We need a removable wall panel between two halves of a machine, two a year. A bundle of cables and hoses and one drain pipe cross it, and are in place before it is fitted.

The opening is 835 mm wide and 1,690 mm high; its centre is the datum, x away from the loading bay, z up. Welded tabs behind the panel offer M6 threads at x = ±367.5, z = ±813. The bundle is 241 mm wide and 35 mm high, centred at x = −145, z = 787; its cables can be threaded through one by one. A rubber trim lines the edge round them and takes 2 mm a side. The pipe is 133 mm across, centred at x = 182, z = −363, and can't be parted for this job. The place is indoors, outside the spray, and cost matters.

Since the pipe stays put, the panel must drop over it. I cut a notch 173 mm wide from the lower edge up to z = −252. It leaves 20 mm beside the pipe and 44 mm above.

Cables can be threaded, so they get a closed window, 260 by 70 mm at x = −147, z = 775. With the trim fitted, 256 by 66 mm remain. Keeping it closed preserves the strip along the top edge, which holds the upper corners together.

Outside the spray, 1.5 mm DC01 with powder coating is enough and costs less than stainless. Both long edges are folded back by 25 mm. They stiffen the tall sheet, which the notch has weakened, and hide the cut edge. The panel is 2 mm smaller than its opening all round. Four 7 mm holes give the M6 screws some play for welded tabs.

The part in build123d (millimetres):

```python
"""Cable panel.

The origin is the opening's centre, on the panel's outer face. Here x points toward the loading bay, opposite to the brief's x;
y is the brief's z, upward; z points back toward the tabs. So the window lies at x = +147.5 and the notch at x = -182.5.
"""

from build123d import *

X = (1, 0, 0)
Y = (0, 1, 0)
Z = (0, 0, 1)
NX = (-1, 0, 0)
NY = (0, -1, 0)
SIDES = (-1, 1)


def at(x=0, y=0, z=0, up=Z, along=None):
    """A place: the piece's z points along `up` and its x along `along`; left out, x is level and y points upward."""
    return Plane((x, y, z), along or ((-up[1], up[0], 0) if up[0] or up[1] else X), up).location


def grid(xs, ys, *size):
    return [(x, y, *size) for x in xs for y in ys]


def both(value):
    return (-value, value)


def row(count, pitch, middle=0):
    return [middle + (k - (count - 1) / 2) * pitch for k in range(count)]


def rect(w, h, x=0, y=0):
    return [(x - w / 2, y - h / 2), (x + w / 2, y - h / 2), (x + w / 2, y + h / 2), (x - w / 2, y + h / 2)]


BEND_R = 1.5
OPEN_R = 4  # long folds are air-bent over a wide die, to this inner radius in thicknesses: 6 mm here
SKIN_T = 1.5
WALL_T = 4
HALF_WIDTH, HALF_BAY, TOP = 3120, 1280, 2000
WING_DEPTH, BAY_DEPTH, DEPTH = 1370, 1780, 3790
CABINET_X = 2620
TUBE = 70
BASE = (TUBE, 140, 3)
FORK = (200, 100, 4)
MULLION = (30, 50, 2)
FORK_TOP = FORK[1]
FLOOR, EAVES = FORK_TOP + BASE[1], TOP - TUBE  # the panel openings lie between these heights
OUTER_X, INNER_X, BACKING_X = HALF_WIDTH - TUBE / 2, HALF_BAY + TUBE / 2, CABINET_X - TUBE / 2
PLANT_Y = WING_DEPTH + TUBE / 2
CROSS_Y, REAR_Y = BAY_DEPTH + TUBE / 2, DEPTH - TUBE / 2
WING_MID, WING_SPAN = (INNER_X + OUTER_X) / 2, OUTER_X - INNER_X - TUBE
RINSE_MID, RINSE_SPAN = (INNER_X + BACKING_X) / 2, BACKING_X - INNER_X - TUBE
FLANK_MID, FLANK_SPAN = WING_DEPTH / 2, WING_DEPTH - 2 * TUBE
LINK_MID, LINK_SPAN = (PLANT_Y + CROSS_Y) / 2, CROSS_Y - PLANT_Y - TUBE
DOORS_MID, DOORS_SPAN = (PLANT_Y + REAR_Y) / 2, REAR_Y - PLANT_Y - TUBE
BAY_SPAN = 2 * HALF_BAY
WAIST_Z, RIM_Z = 985, 1520  # rail across the bay's front; top of the chamber
OPENING = (WING_SPAN - MULLION[0]) / 2  # width of the usual panel opening
BAY_PITCH = (BAY_SPAN + MULLION[0]) / 3  # three panels close the back of the bay
SKIRT_MULLION_X, SKIRT_HEIGHT = 310, WAIST_Z - TUBE / 2 - FLOOR
MIDDLE_OPENING = DOORS_SPAN - 2 * OPENING - 2 * MULLION[0]
RIM_T = 6
UNDER_RIM = RIM_Z - RIM_T
SUMP_Z = 880
DUCT = (60, 60, 3)
RINSE_X = RINSE_MID
GRIPPER_X = -1525
DN125 = (133, 4)
RETURN_TEE = 124
RETURN_Z = SUMP_Z - RETURN_TEE
WASHER_Y, WASHER_WIDTH, WASHER_LENGTH, WASHER_TOP, TUB_Z = -2008, 510, 1266, 1510, 1125
WASHER = at(GRIPPER_X, WASHER_Y)
TUB_WIDTH = WASHER_WIDTH - 2 * DUCT[0]
TUB_HEIGHT = WASHER_TOP - WALL_T - TUB_Z
STAND_SPAN = WASHER_LENGTH - 2 * DUCT[1]
PANEL_IN, PANEL_GAP, PANEL_EDGE = 5, 2, 25  # set back from the frame's face; gap all round; folded edge
TAB_IN, TAB_REACH = 50, 32  # a panel's screws stand this far from its sides, and from the rails
WALL_Z, WALL_HEIGHT = (FLOOR + EAVES) / 2, EAVES - FLOOR
NEAR_X, FAR_X = row(2, OPENING + MULLION[0], WING_MID)
SIDE_X, BACK_Y, PARTITION_Y = HALF_WIDTH - PANEL_IN, DEPTH - PANEL_IN, WING_DEPTH + PANEL_IN
SKIRT_WIDTH, SKIRT_Z = HALF_BAY - SKIRT_MULLION_X - MULLION[0] / 2, FLOOR + SKIRT_HEIGHT / 2
FASCIA_HEIGHT = UNDER_RIM - WAIST_Z - TUBE / 2
CLADDING_HEIGHT = TUB_HEIGHT + 8
CLADDING_Z = WASHER_TOP - WALL_T - CLADDING_HEIGHT / 2
PANELS = {
    "Panel": (OPENING, WALL_HEIGHT, [
        *[at(x, PANEL_IN, WALL_Z, Y) for x in (-FAR_X, NEAR_X, FAR_X)], at(FAR_X, PARTITION_Y, WALL_Z, Y),
        *[at(x, BAY_DEPTH + PANEL_IN, WALL_Z, Y) for x in row(3, BAY_PITCH)], *[at(x, BACK_Y, WALL_Z, NY) for x in (-NEAR_X, 0)]]),
    "Coupling panel": (OPENING, WALL_HEIGHT, [at(-NEAR_X, PANEL_IN, WALL_Z, Y)]),
    "Cable panel": (OPENING, WALL_HEIGHT, [at(NEAR_X, PARTITION_Y, WALL_Z, Y)]),
    "Pipe panel": (OPENING, WALL_HEIGHT, [at(-NEAR_X, PARTITION_Y, WALL_Z, Y)]),
    "Return panel": (OPENING, WALL_HEIGHT, [at(-FAR_X, PARTITION_Y, WALL_Z, Y)]),
    "Drag panel": (OPENING, WALL_HEIGHT, [at(-FAR_X, BACK_Y, WALL_Z, NY)]),
    "Rinse panel": (RINSE_SPAN, WALL_HEIGHT, [at(RINSE_MID, BACK_Y, WALL_Z, NY)]),
    "Flank panel": (FLANK_SPAN, WALL_HEIGHT, [at(s * SIDE_X, FLANK_MID, WALL_Z, (-s, 0, 0)) for s in SIDES]),
    "Bay panel": (FLANK_SPAN, EAVES - RIM_Z, [at(s * (HALF_BAY + PANEL_IN), FLANK_MID, (EAVES + RIM_Z) / 2, (s, 0, 0)) for s in SIDES]),
    "Link panel": (LINK_SPAN, WALL_HEIGHT, [at(s * (HALF_BAY + PANEL_IN), LINK_MID, WALL_Z, (s, 0, 0)) for s in SIDES]),
    "Service panel": (LINK_SPAN, WALL_HEIGHT, [at(SIDE_X, LINK_MID, WALL_Z, NX)]),
    "Middle panel": (MIDDLE_OPENING, WALL_HEIGHT, [at(-SIDE_X, DOORS_MID, WALL_Z, X)]),
    "Fascia": (FASCIA_HEIGHT, BAY_SPAN, [at(0, PANEL_IN, UNDER_RIM - FASCIA_HEIGHT / 2, Y, Z)]),
    "Skirt panel": (SKIRT_WIDTH, SKIRT_HEIGHT, [at(x, PANEL_IN, SKIRT_Z, Y) for x in both(HALF_BAY - SKIRT_WIDTH / 2)]),
    "Middle skirt panel": (2 * SKIRT_MULLION_X - MULLION[0], SKIRT_HEIGHT, [at(0, PANEL_IN, SKIRT_Z, Y)]),
    "Washer side panel": (CLADDING_HEIGHT, STAND_SPAN, [WASHER * at(s * (WASHER_WIDTH / 2 - PANEL_IN), 0, CLADDING_Z, (-s, 0, 0), Z) for s in SIDES]),
    "Washer end panel": (CLADDING_HEIGHT, TUB_WIDTH, [WASHER * at(0, PANEL_IN - WASHER_LENGTH / 2, CLADDING_Z, Y, Z)]),
}
CABLE_WINDOW = (1620, 1860, 260, 70)
RETURN_NOTCH = (FLOOR, DN125[0] + 40, 2 * (RETURN_Z - FLOOR) + DN125[0] + 20)  # a partition drops over each return pipe


def drilled(blank, holes=(), windows=(), blind=()):
    """Holes (point, direction, diameter, depth) and windows (point, direction, width, height, depth), each centred on its point.
    Blind holes begin at their point and end in the drill's cone."""
    if not (holes or windows or blind):
        return blank
    with BuildPart() as part:
        add(blank)
        for size in sorted({hole[2:] for hole in holes}):
            with Locations(*[at(*hole[0], hole[1]) for hole in holes if hole[2:] == size]):
                Cylinder(size[0] / 2, size[1], mode=Mode.SUBTRACT)
        for size in sorted({window[2:] for window in windows}):
            with Locations(*[at(*window[0], window[1]) for window in windows if window[2:] == size]):
                Box(*size, mode=Mode.SUBTRACT)
        for point, way, d, depth in blind:
            with Locations(at(*point, way)):
                add(turned([(0, 0), (d, 0), (d, depth), (0, depth + 0.3 * d)]), mode=Mode.SUBTRACT)
    return part.part


def plate(outline, t, holes=(), windows=(), corner=0):
    """Flat sheet on z = 0. The outline is a polygon or a diameter; holes are (x, y, d), windows (x, y, w, h)."""
    with BuildPart() as part:
        with BuildSketch() as sketch:
            if isinstance(outline, list):
                Polygon(*outline, align=None)
                if corner:
                    fillet(sketch.vertices(), corner)
            else:
                Circle(outline / 2)
        cut_outs = [Wire.make_circle(d / 2, Plane((x, y, 0))) for x, y, d in holes]
        cut_outs += [Wire.make_polygon(rect(w, h, x, y)) for x, y, w, h in windows]
        extrude(Face(sketch.face().outer_wire(), cut_outs), amount=t, dir=Z, clean=False)
    return part.part


def folded(line, t, length, bend_r=BEND_R):
    """Sheet folded along z, from z = 0 to length. The metal lies left of the line; the inner radius is bend_r thicknesses."""
    points = [Vector(*p) for p in line]
    ways = [(b - a).normalized() for a, b in zip(points, points[1:])]
    lefts = [Vector(-w.Y, w.X) for w in ways]
    other = [p + (a + b) * (t / (1 + a.dot(b))) for p, a, b in zip(points, lefts[:1] + lefts, lefts + lefts[-1:])]
    with BuildPart() as part:
        with BuildSketch() as sketch:
            Polygon(*[(p.X, p.Y) for p in points + other[::-1]], align=None)
            for k in range(1, len(points) - 1):
                turns_left = ways[k - 1].cross(ways[k]).Z > 0
                for corner, outer in ((points[k], turns_left), (other[k], not turns_left)):
                    fillet(sketch.vertices().sort_by_distance(corner)[0], (bend_r + outer) * t)
        extrude(amount=length, dir=Z)
    return part.part


def pan(w, h, depth, t, holes=(), windows=(), edges=4, bend_r=BEND_R):
    """A sheet centred on z = 0 with its two side edges, or all four, folded up to `depth`. The corners are relieved."""
    relief = (bend_r + 2) * t
    a, b = w / 2 - relief, h / 2 - relief * (edges == 4)
    with BuildPart() as part:
        for turn, flat, half, long in ((0, a, w / 2, b), (180, a, w / 2, b), (90, b, h / 2, a), (270, b, h / 2, a))[:edges]:
            with Locations(Rot(0, 0, turn) * at(0, long, 0, NY)):
                add(folded([(flat, 0), (half, 0), (half, depth)], t, 2 * long, bend_r))
        add(plate(rect(2 * a, 2 * b), t, holes, windows))
    return part.part


def turned(profile, holes=(), blind=()):
    """A profile of (diameter, z) revolved about z."""
    with BuildPart() as part:
        with BuildSketch(Plane.XZ):
            Polygon(*[(d / 2, z) for d, z in profile], align=None)
        revolve(axis=Axis.Z)
    return drilled(part.part, holes, blind=blind)


name = "Cable panel"
windows = [(CABLE_WINDOW[0], PARTITION_Y, *CABLE_WINDOW[1:]), (RINSE_X, PARTITION_Y, *RETURN_NOTCH)]
holes = ()

w, h, places = PANELS[name]
local = Plane(places[0]).to_local_coords
screws = grid(both(w / 2 - TAB_IN), both(h / 2 - TAB_REACH), 7)
blank = pan(w - 2 * PANEL_GAP, h - 2 * PANEL_GAP, PANEL_EDGE, SKIN_T, screws, edges=2, bend_r=OPEN_R)

result = drilled(blank, [(tuple(local(Vector(hole[:3]))), Z, hole[3], 10) for hole in holes],
               [(tuple(local(Vector(window[:3]))), Z, *window[3:], 3 * PANEL_EDGE) for window in windows])
```
